In both front corners of an enclosed 3D printer a drive belt turns back round an idler, and this bracket ties the idler's axle to the corner post. The axle is an upright M3 screw, 11.3 mm from the flat inner face of the post, which is 1 mm steel, painted once the frame is welded; the idler is 15 mm across its flanges and 8 mm high. Measured from the lower belt's middle, the idler's middle is at 0 in one corner and at +10 mm in the other, and one bracket must suit both. The room is free from -17 to +20 mm. Each of the belt's two legs pulls with up to 28 N, so 56 N in all, level and parallel to the post's face. We need 600,000 a year.

The axle needs support at both ends. Held only from below, it would twist a 1 mm plate, 22 mm wide, with 56 N x 19 mm = 1,060 N mm in the high position. That is 3 x 1,060 / 22 = 145 MPa, about where soft steel yields in shear. So the bracket is a fork.

It is stamped from 1 mm DC01, with both cheeks folded in one stroke, and its back is spot-welded to the post. The cheeks are 22 mm wide and take the pull in their own plane: even if one carried it all, 56 x 10.3 / 81 gives 7 MPa at the back.

The inside height is 23.2 mm. The lower cheek's 4.2 mm hole takes a press-in standoff, long or short, which sets the idler's height; a 10 mm spacer fills the rest in the low position. The stack is 23 mm, so 0.2 mm is left for paint. The upper cheek has a plain 3.2 mm hole. The back clears the idler's flange by 2.8 mm.

The model, in OpenSCAD:

```openscad
// Idler bracket. A fork: the idler stands on a standoff in the lower cheek, and its screw comes down through the upper one.
//
// The origin lies on the axle, on top of the lower cheek: 9 mm below the lower belt's middle. x points to the post.

$fn = 96;
eps = 0.01;

CLINCH_D = 4.2;
CAGE = 185;
STEEL = 1;
INSIDE = CAGE - STEEL;
PITCH_R = 6.37;
BELT_B = 377.5;
IDLER_W = 8;
IDLER_X = 160;
DECK_Z = 358.5;
FRONT_IDLER = [IDLER_X + 2 * PITCH_R, -171];
// a front idler's bracket: between its cheeks, with play for the paint, and to its back
FORK = BELT_B + IDLER_W / 2 - DECK_Z + 0.2;
FORK_WEB = INSIDE - FRONT_IDLER[0];

WIDTH = 22;
CHEEK_END = -8;
BEND_R = STEEL;  // inside the bends

// The space between the cheeks, grown by t, from x = start to the web.
module gap(start, t = 0) {
    hull() {
        translate([start, -t])
            square([1, FORK + 2 * t]);
        for (z = [BEND_R, FORK - BEND_R])
            translate([FORK_WEB - STEEL - BEND_R, z])
                circle(r = BEND_R + t);
    }
}

module hole(at, to, d) {
    translate([0, 0, at - eps])
        cylinder(d = d, h = to - at + 2 * eps);
}

module bracket() {
    difference() {
        rotate([90, 0, 0])
            linear_extrude(WIDTH, center = true)
                difference() {
                    gap(CHEEK_END, STEEL);
                    gap(CHEEK_END - eps);
                }
        hole(-STEEL, 0, CLINCH_D);
        hole(FORK, FORK + STEEL, 3.2);
    }
}

bracket();
```
